Sixty of these a year: a pivot for a yoke that presses a rubber roller on a paper web.

The yoke is aluminium. Its back face has a blind hole, 8.00 mm across and 25 deep, and the pivot must never turn or creep in it. The pivot's other end turns in a bronze bush, bore 8, 20 mm long, fixed in the machine's plate; it starts 0.1 mm behind the yoke. There is no second support. Another plate lies 7 mm behind the bush.

The yoke turns by about 5 degrees, only when someone opens the nip. A cam then lifts it at its far front end, and the pivot bends with an estimated 11 N m where it leaves the yoke. It stays like that for as long as threading takes. The yoke mustn't slide forward out of the bush, but it has to come off for service. Dry, with paper dust.

Bending governs. Both neighbours fix the diameter at 8 mm, so only the material is left to choose. At 7.96 mm, 11 N m makes 32 x 11,000/(π x 7.96³) = 222 MPa. That is close to where stainless 303 yields, so I use C45 and blacken it against rust.

The yoke's end is 8.03 mm over 24 mm, a press fit of 0.03 mm in the 8.00 mm hole, long enough to pass the moment into soft aluminium. The hole is 1 mm deeper, so the shaft doesn't strike its floor. But no shoulder stops it at the right depth: the running part is thinner than the hole and can follow it in, and 0.2 mm too deep already uses up the end play. So press it in with a cup 23.45 mm deep (20.2 + 0.75 + 2.5), until the cup's rim lands on the yoke's back.

The running part is 7.96 mm and 20.2 mm long, which leaves 0.2 mm of end play on the bush. Behind it a groove, 6 mm across and 0.75 wide, takes an E-clip. It pulls off for service, and the groove lies beyond the bush, where nothing bends. With a 2.5 mm collar behind the groove the shaft ends 3.4 mm past the bush, well short of the plate. Both seats and the groove are turned in one chucking.

CAD program (OpenSCAD, mm):

```openscad
// Yoke shaft. z = 0 is the yoke's back. The groove takes a DIN 6799 clip.

$fn = 96;

LEAD_IN = 0.4;
PLAY = 0.04;
PRESS = 0.03;
FLOAT = 0.1;
JOURNAL_D = 8;
YOKE_SOCKET = 24;

YOKE_BUSH = 20;

GROOVE_D = 6;
GROOVE_W = 0.75;
END_L = 2.5;

run = YOKE_BUSH + 2 * FLOAT;
journal = JOURNAL_D - PLAY;
seat = JOURNAL_D + PRESS;
start = -run - GROOVE_W - END_L;

// Half the section of a round piece, from corners [diameter, z].
module section(corners) {
    polygon([for (c = corners) [c[0] / 2, c[1]]]);
}

rotate_extrude()
    section([
        [0, start],
        [journal - 2 * LEAD_IN, start],
        [journal, start + LEAD_IN],
        [journal, -run - GROOVE_W],
        [GROOVE_D, -run - GROOVE_W],
        [GROOVE_D, -run],
        [journal, -run],
        [journal, 0],
        [seat, 0],
        [seat, YOKE_SOCKET - LEAD_IN],
        [seat - 2 * LEAD_IN, YOKE_SOCKET],
        [0, YOKE_SOCKET]
    ]);
```
